Background: on a crop-spraying drone, six 30 mm arm tubes leave the hub through notches in a thin plastic canopy. Something has to close the gap round each tube against rain, spray and the wash hose.

Requirements, from the tube's axis:
- The notch is a half circle of 37.4 mm diameter on the axis, with parallel sides running down to the canopy's open rim.
- The canopy wall is 1.5 mm thick and leans 3 degrees.
- A foam seal lies across the notch's foot, its top 21 mm below the axis.
- The hub's plates begin 6 mm inside the canopy's outer face at the rim.
- The canopy lifts straight up for service, and the closure stays on the tube.
- It sees pesticide, fertiliser and sun.
- 1,200 a year.

The gap has an awkward shape and both neighbours move a little, so I fill it with rubber. EPDM stands sun, water and fertiliser, and it can be pressed in a simple mould parted at the flange. The oils and solvents in some pesticides swell it, so spray must be washed off after work, and a collar that has swollen or gone soft must be replaced.

The bore is 29.3 mm, so it grips the 30 mm tube and stays there when the canopy comes off. The neck is 37.8 mm wide in a 37.4 mm notch, which squeezes it lightly along the sides. A round neck alone would leave the foot of the notch open. This one therefore runs down square-sided to 21 mm below the axis, where it stands on the foam.

The neck is 5.5 mm long, enough to pass the leaning wall and still stop short of the hub's plates. Outside, an oval flange of 52 by 45 mm, 2 mm thick, covers the notch's edge down to 15.6 mm below the axis. It is flat and the wall leans, so it stands about 2 mm off the wall at the notch's top. It only breaks the force of a jet: the squeezed neck does the sealing, and in the notch's lower corners it has no flange before it.

The part in CadQuery (millimetres):

```python
"""Arm collar. The tube's axis is z, which points away from the hub; y is up."""

import cadquery as cq

COLLAR_FLANGE, COLLAR_T = (52, 45), 2
COLLAR_NECK, COLLAR_LONG, COLLAR_BORE = 37.8, 5.5, 29.3  # tight in the notch and on the tube
PLATE_T = 2
PLATE_GAP = 38
PLATE_OUT = PLATE_GAP / 2 + PLATE_T

flange = (
    cq.Workplane("XY")
    .ellipse(COLLAR_FLANGE[0] / 2, COLLAR_FLANGE[1] / 2)
    .extrude(COLLAR_T)
)

# the neck's foot fills the canopy's notch down to the rim seal
r = COLLAR_NECK / 2
neck = (
    cq.Workplane("XY")
    .moveTo(-r, 0)
    .lineTo(-r, -PLATE_OUT)
    .lineTo(r, -PLATE_OUT)
    .lineTo(r, 0)
    .threePointArc((0, r), (-r, 0))
    .close()
    .extrude(-COLLAR_LONG)
)

collar = (
    flange.union(neck)
    .faces(">Z")
    .workplane(origin=(0, 0, 0))
    .hole(COLLAR_BORE)
)

result = collar
```
